A thermal camera rides on the end of a tilting shaft beside an inspection robot's head. This part houses it. Datum: shaft axis and the housing's inner face; x forward, y up, z outward.

- Shaft: 25 mm, entering 3 mm. It has M3 threads at 45° on a 19 mm circle, a 3 mm dowel at x 9.5 standing 4 mm out of its end, and a 13 mm bore for the camera's lead. Glue seals the joint.
- Camera and video board: on a 2 mm plate at z 10, held by M3 screws at x ±58, y ±25. Screw heads stand under the plate at x 27 to 69 and −72 to −32, within y ±15. The lens axis is at z 34; the lens ends at x 84.
- Window: 40 × 3 mm between two 1 mm gaskets, under a clamp ring with four M3 screws on a 50 mm circle.
- Lid: closes the outer side, at z 66, on a 1.5 mm O-ring. Its six M3 screws, at x ±88 and 0, y ±27, stand inside the O-ring, so they have sealing heads.
- Swing: within 112 mm of the shaft axis.
- Tilt torque 3 N m; IP65; 120 a year.

Only the lid, the window and the joint with the shaft should need sealing, so the housing is one piece, milled from aluminium 6061-T6 and painted. At 120 a year a casting tool isn't worth its cost.

The body is 190 × 68 × 66 mm, which keeps its corners within 101 mm of the shaft. The walls are 4 mm, wide enough for the lid's O-ring. The front is 8 mm, because M3 threads 5 mm deep need a 7 mm tap drill. The window's seat is 4.6 mm deep and squeezes the 5 mm stack by 0.4 mm.

The floor is 10 mm thick at the shaft and under the plate's threads. Two pockets thin it to 3.5 mm and make room for the screw heads.

If the dowel takes all 3 N m, it presses with 316 N on 4 × 3 mm: 26 MPa. Its slot is radial, so it sets the angle while the 25 mm seat centres the housing. The room narrows at mid-length to leave a boss for each middle lid screw.

The model, in FreeCAD:

```python
"""Thermal housing."""

import math
import FreeCAD as App
import Part
from FreeCAD import Vector


def pair(x, y):
    return [(x, y), (-x, -y)]


def four(x, y, cx=0, cy=0):
    return [(cx + i * x, cy + j * y) for j in (-1, 1) for i in (-1, 1)]


def polar(radius, angle):
    return (radius * math.cos(math.radians(angle)), radius * math.sin(math.radians(angle)))


def circle_of(count, across, start=45):
    return [polar(across / 2, start + k * 360 / count) for k in range(count)]


PITCH = {2: 0.4, 2.5: 0.45, 3: 0.5, 4: 0.7, 5: 0.8, 6: 1, 8: 1.25, 10: 1.5}
CLEAR = {2: 2.4, 2.5: 2.9, 3: 3.4, 4: 4.5, 5: 5.5, 6: 6.6, 8: 9, 10: 11}
LEAD_IN = 0.5
SHAFT_D = 25
POD_L = 190
POD_H = 68
POD_W = 72
POD_R = 6
POD_LID_T = 6
POD_CHAMFER = 2.5
POD_DEPTH = POD_W - POD_LID_T
POD_WALL, POD_FRONT, POD_FLOOR, POD_SKIN, POD_CORNER, POD_SEAT, POD_WIRE_HOLE = 4, 8, 10, 3.5, 16, 3, 12
POD_SHAFT_CIRCLE, POD_DOWEL, POD_DOWEL_OUT = 19, (3, 10), 4
POD_SHAFT_HOLES, POD_SCREWS = circle_of(4, POD_SHAFT_CIRCLE), four(POD_L / 2 - 7, POD_H / 2 - 7) + pair(0, POD_H / 2 - 7)
POD_POCKETS = [(48, 56, 36), (-52, 60, 36)]
SLED_HOLES = four(58, 25)
WINDOW_Z = 34
WINDOW_D = 40
APERTURE = 33
WINDOW_SEAT = 4.6
BEZEL_HOLES = circle_of(4, 50)
BEZEL_THREAD = 5


def level(z):
    return App.Placement(Vector(0, 0, z), App.Rotation())


def holes(body, plane, points, d, depth):
    """Bores that go down from a plane, against its normal."""
    down = plane.Rotation.multVec(Vector(0, 0, -1))
    return body.cut([Part.makeCylinder(d / 2, depth, plane.multVec(Vector(x, y, 0)), down) for x, y in points])


def seat(body, d, depth):
    """A bore from below, with a lead-in."""
    body = body.cut(Part.makeCylinder(d / 2, depth))
    return body.cut(Part.makeCone(d / 2 + LEAD_IN, d / 2, LEAD_IN))


def tap_drill_depth(d, depth):
    return depth + 4 * PITCH[d]


def tapped(body, plane, points, d, depth):
    """Blind threads, with the tap drill's run-out under them."""
    body = holes(body, plane, points, d, depth)
    return holes(body, plane, points, d - PITCH[d], tap_drill_depth(d, depth))


def slab(z, w, h, r, depth, x=0):
    """A rounded rectangle, extruded up from z."""
    box = Part.makeBox(w, h, depth, Vector(x - w / 2, -h / 2, z))
    uprights = [e for e in box.Edges if abs(e.CenterOfMass.z - z - depth / 2) < 0.01]
    return box.makeFillet(r, uprights)


def slot(x, z, length, width, depth):
    """A slot along X, extruded up from z."""
    r = width / 2
    a, b = x - length / 2 + r, x + length / 2 - r
    outline = Part.Wire([
        Part.LineSegment(Vector(a, -r, z), Vector(b, -r, z)).toShape(),
        Part.Arc(Vector(b, -r, z), Vector(b + r, 0, z), Vector(b, r, z)).toShape(),
        Part.LineSegment(Vector(b, r, z), Vector(a, r, z)).toShape(),
        Part.Arc(Vector(a, r, z), Vector(a - r, 0, z), Vector(a, -r, z)).toShape(),
    ])
    return Part.Face(outline).extrude(Vector(0, 0, depth))


# looks along +X, with its own x along Y and its own y along Z
POD_NOSE = App.Placement(Vector(POD_L / 2, 0, WINDOW_Z), App.Rotation(Vector(1, 1, 1), 120))
POD_ROOM_H, POD_WAIST = POD_H - 2 * POD_WALL, 47  # the waist leaves a boss for each middle screw
POD_ROOMS = [(abs(x), POD_ROOM_H, POD_CORNER, x / 2) for x in (POD_WALL - POD_L / 2, POD_L / 2 - POD_FRONT)] + [(54, POD_WAIST, 10.5, 0)]  # length, height, corner, middle
POD_SHAFT_SEAT, POD_DOWEL_SLOT = SHAFT_D + 0.02, (POD_DOWEL[0] + 1, POD_DOWEL[0] + 0.02)  # the seat is H7; the slot is H9 and radial
POD_POCKET_R = 10.5
WINDOW_BORE = WINDOW_D + 0.3


def pod_housing():
    pod = slab(0, POD_L, POD_H, POD_R, POD_DEPTH)
    pod = pod.makeChamfer(POD_CHAMFER, [e for e in pod.Edges if e.CenterOfMass.z < 0.01])
    for w, h, r, x in POD_ROOMS:
        pod = pod.cut(slab(POD_FLOOR, w, h, r, POD_DEPTH, x))
    for x, w, h in POD_POCKETS:
        pod = pod.cut(slab(POD_SKIN, w, h, POD_POCKET_R, POD_FLOOR, x))
    pod = pod.removeSplitter()
    pod = seat(pod, POD_SHAFT_SEAT, POD_SEAT)
    pod = pod.cut(slot(POD_SHAFT_CIRCLE / 2, POD_SEAT, *POD_DOWEL_SLOT, POD_DOWEL_OUT + 0.5))
    pod = holes(pod, level(POD_FLOOR), [(0, 0)], POD_WIRE_HOLE, POD_FLOOR)
    pod = holes(pod, level(POD_FLOOR), POD_SHAFT_HOLES, CLEAR[3], POD_FLOOR)
    pod = tapped(pod, level(POD_FLOOR), SLED_HOLES, 3, 5)
    pod = tapped(pod, level(POD_DEPTH), POD_SCREWS, 3, 7)
    pod = holes(pod, POD_NOSE, [(0, 0)], WINDOW_BORE, WINDOW_SEAT)
    pod = holes(pod, POD_NOSE, [(0, 0)], APERTURE, POD_FRONT + 2)
    pod = tapped(pod, POD_NOSE, BEZEL_HOLES, 3, BEZEL_THREAD)
    return pod.removeSplitter()


result = pod_housing()
Part.show(result)
```
